This piece joins a robot arm's bracket to the turning plate of its base. The bracket cannot be screwed from its front, because the shoulder is in the way.

Datum: base axis, plate's front face; seen from the front, x points left and y up. The plate is 82 mm across, with a central recess 48 mm wide and 6.7 mm deep. It has four M3 threads on a 68 mm circle at 30°, 150°, 210° and 330°, and two 3.02 mm dowel holes at (19.5, 19.5) and (−19.5, −19.5). On the recess's floor stand four M3 heads, 3 mm high, on a 31 mm circle at 0°, 90°, 180° and 270°, and a cable anchor, 4.4 mm high with its screws, whose tongue rises to 12 mm in the middle of the cable way.

The bracket's rear face is 46 mm square, with M4 threads at (±13, ±13) and a 20 mm cable hole in its centre. Two 3 mm dowels stand 9 mm out of it, in line with the plate's dowel holes. Keep the two faces no more than 6 mm apart.

The drive's peak is 22 N m about the axis, and the outstretched arm tilts the joint with 7 N m. Outdoors, dusty. Five a year.

The disc is screwed to the bracket first, from behind, and then to the plate from the front. The M3 positions lie 29.4 mm to each side, beyond the bracket's 23 mm, so a key reaches them.

It is turned from 6061 and anodised: 76 mm across and 4 mm thick, with a pilot of 47.96 × 1.5 mm that centres it in the recess. The M4 heads, 4 mm high, stand on the pilot inside the recess and clear its floor by 1.2 mm. The pilot clears the anchor's screws by 0.8 mm.

At 22 N m each M3 screw carries 22 / 0.034 / 4 = 160 N and each M4 screw 300 N, which friction holds. Reamed holes of 3.02 mm let the bracket's dowels pass through and 5 mm into the plate, so one pair sets the angle of all three pieces. A 20 mm bore continues the cable way.

CAD program (build123d, mm):

```python
"""Base disc. The origin lies on the base axis, 48 mm behind the plate's front face; z points backward, into the plate."""

from collections import namedtuple
from math import cos, hypot, radians, sin
from build123d import *

PANEL_T = 2
END_T = 10
SEAM = 0.5
DRUM_L = 32
PLATE_RIM, PLATE_RECESS, DISC_D, DISC_T, DISC_PCD, DISC_SCREW_ANGLES = 3.5, 48, 76, 4, 68, (30, 150, 210, 330)
BRACKET_SCREW = 13
BRACKET_DOWEL = 19.5
BRACKET_WAY = 20
PITCH = {2: 0.4, 2.5: 0.45, 3: 0.5, 4: 0.7, 5: 0.8, 6: 1}
CLEAR = {2: 2.4, 2.5: 2.9, 3: 3.4, 4: 4.5, 5: 5.5, 6: 6.6}
SLIP = 0.04
DOWEL = 3
DOWEL_PLAY = 0.02
PZ = (0, 0, 1)
NZ = (0, 0, -1)
Drilled = namedtuple("Drilled", "at along d depth thread sink reamed", defaults=(0, 0, False))  # thread: its depth; sink: diameter of a countersink


def polar(r, angle):
    return r * cos(radians(angle)), r * sin(radians(angle))


def corners(span, z, centre=(0, 0)):
    return sorted({(centre[0] + i * span[0] / 2, centre[1] + j * span[1] / 2, z) for i in (-1, 1) for j in (-1, 1)})


def plain(spots, along, d, depth, sink=0):
    return [Drilled(at, along, d, depth, 0, sink) for at in spots]


def reamed(spots, along, d, depth):
    return [Drilled(at, along, d, depth, reamed=True) for at in spots]


def cut_holes(holes):
    """Takes a table of holes out of the part that is being built."""
    tools = []
    for hole in holes:
        mouth = Plane(hole.at, z_dir=hole.along)
        tools.append(Solid.make_cylinder(hole.d / 2, hole.thread or hole.depth, mouth))
        if 0 < hole.thread < hole.depth:
            tools.append(Solid.make_cylinder((hole.d - PITCH[hole.d]) / 2, hole.depth - hole.thread, mouth.offset(hole.thread)))
        if hole.sink:
            tools.append(Solid.make_cone(hole.sink / 2, hole.d / 2, (hole.sink - hole.d) / 2, mouth))
    add(tools, mode=Mode.SUBTRACT)


def chamfered(points):
    """A closed outline in which a third number is the chamfer of that corner."""
    out = []
    for before, here, after in zip(points[-1:] + points, points, points[1:] + points[:1]):
        for other in (before, after) if len(here) > 2 else ():
            step = here[2] / hypot(other[0] - here[0], other[1] - here[1])
            out.append((here[0] + (other[0] - here[0]) * step, here[1] + (other[1] - here[1]) * step))
        if len(here) == 2:
            out.append(here)
    return out


def outline(points, plane=Plane.XY):
    """A sketch through points in which a third number is the radius of that corner."""
    with BuildSketch(plane) as sketch:
        with BuildLine():
            Polyline(*[p[:2] for p in points], close=True)
        make_face()
        for radius in {p[2] for p in points if len(p) > 2}:
            fillet([v for v in sketch.vertices() if any(p[2:] == (radius,) and hypot(v.X - p[0], v.Y - p[1]) < 1e-4 for p in points)], radius)
    return sketch.sketch


def section(profile):
    """Half the section of a turned piece, from (radius, z, chamfer) corners."""
    return outline(chamfered(profile), Plane.XZ)


DRUM_Z = -END_T - PANEL_T
PLATE_FACE = DRUM_Z - DRUM_L - SEAM - PLATE_RIM
DISC_SCREWS, BRACKET_DOWELS = [polar(DISC_PCD / 2, a) for a in DISC_SCREW_ANGLES], [(side * BRACKET_DOWEL, side * BRACKET_DOWEL) for side in (-1, 1)]
DISC_FACE, DISC_PILOT = PLATE_FACE - DISC_T, 1.5
BASE_DISC = [(BRACKET_WAY / 2, PLATE_FACE + DISC_PILOT), ((PLATE_RECESS - SLIP) / 2, PLATE_FACE + DISC_PILOT, 0.4), ((PLATE_RECESS - SLIP) / 2, PLATE_FACE), (DISC_D / 2, PLATE_FACE), (DISC_D / 2, DISC_FACE, 0.5), (BRACKET_WAY / 2, DISC_FACE)]
BRACKET_SCREWS = corners((2 * BRACKET_SCREW, 2 * BRACKET_SCREW), PLATE_FACE + DISC_PILOT)
BASE_DISC_HOLES = plain([(*p, DISC_FACE) for p in DISC_SCREWS], PZ, CLEAR[3], DISC_T) + plain(BRACKET_SCREWS, NZ, CLEAR[4], DISC_T + DISC_PILOT)
BASE_DISC_HOLES += reamed([(*p, DISC_FACE) for p in BRACKET_DOWELS], PZ, DOWEL + DOWEL_PLAY, DISC_T)
profile = BASE_DISC
holes = BASE_DISC_HOLES

with BuildPart() as piece:
    revolve(section(profile), Axis.Z)
    if holes:
        cut_holes(holes)

result = piece.part
```
